- Holds the two side plates of a roller conveyor parallel and at their distance, below the rollers.
- The plates' inner faces are 582 mm apart.
- Each plate is 3 mm thick, with a 9 mm hole on the rod's axis. An M8 screw, 16 mm long under its head, comes through it from outside.
- At the tightest of its places, a chain cover is 13 mm from the rod's axis.
- Someone clearing a jam may lean on the middle of it with 300 N.
- Dry packing hall, carton dust.
- 600 a year, three to a conveyor.

Leaning on the rod sets its least diameter. With 300 N in the middle of 582 mm the bending moment is 300 × 582 / 4 = 43.7 N m. A 12 mm rod would see 257 MPa and S235 would stay bent; a 20 mm rod sees 56 MPa. It also clears the chain cover by 3 mm.

So the part is 20 mm round S235 bar, sawn to 582 mm. The saw cut sets the conveyor's inside width directly, as both end faces bear on the plates. The 20 mm faces are wide enough to hold the plates square once the screws are tight.

Each end has an M8 thread 16 mm deep. The screw enters 13 mm, so it clamps before it runs out of thread, and the drilled hole goes 2.5 mm deeper for the tap. A tube would need welded plugs for the same threads.

The part in CadQuery (millimetres):

```python
"""Tie rod, standing on one end face at z = 0."""

import cadquery as cq

PITCH = {2.5: 0.45, 3: 0.5, 4: 0.7, 5: 0.8, 6: 1, 8: 1.25, 10: 1.5, 12: 1.75, 14: 2, 16: 2}
TAP_DRILL = {3: 2.5, 4: 3.3, 5: 4.2, 6: 5, 8: 6.8, 10: 8.5, 12: 10.2, 14: 12, 16: 14}
CONVEYOR_W = 588
SIDE_T = 3
ROD_R = 10
ROD_THREAD = (8, 16)
ROLLER_L = CONVEYOR_W - 2 * SIDE_T


def drill(body, end, d, depth):
    return body.faces(end).workplane(origin=(0, 0, 0)).hole(d, depth)


def tap(body, end, m, depth):
    """A blind thread, with its pilot hole two pitches deeper."""
    body = drill(body, end, m, depth)
    return drill(body, end, TAP_DRILL[m], depth + 2 * PITCH[m])


radius = ROD_R

rod = cq.Workplane("XY").circle(radius).extrude(ROLLER_L)
for end in (">Z", "<Z"):
    rod = tap(rod, end, *ROD_THREAD)

result = rod
```
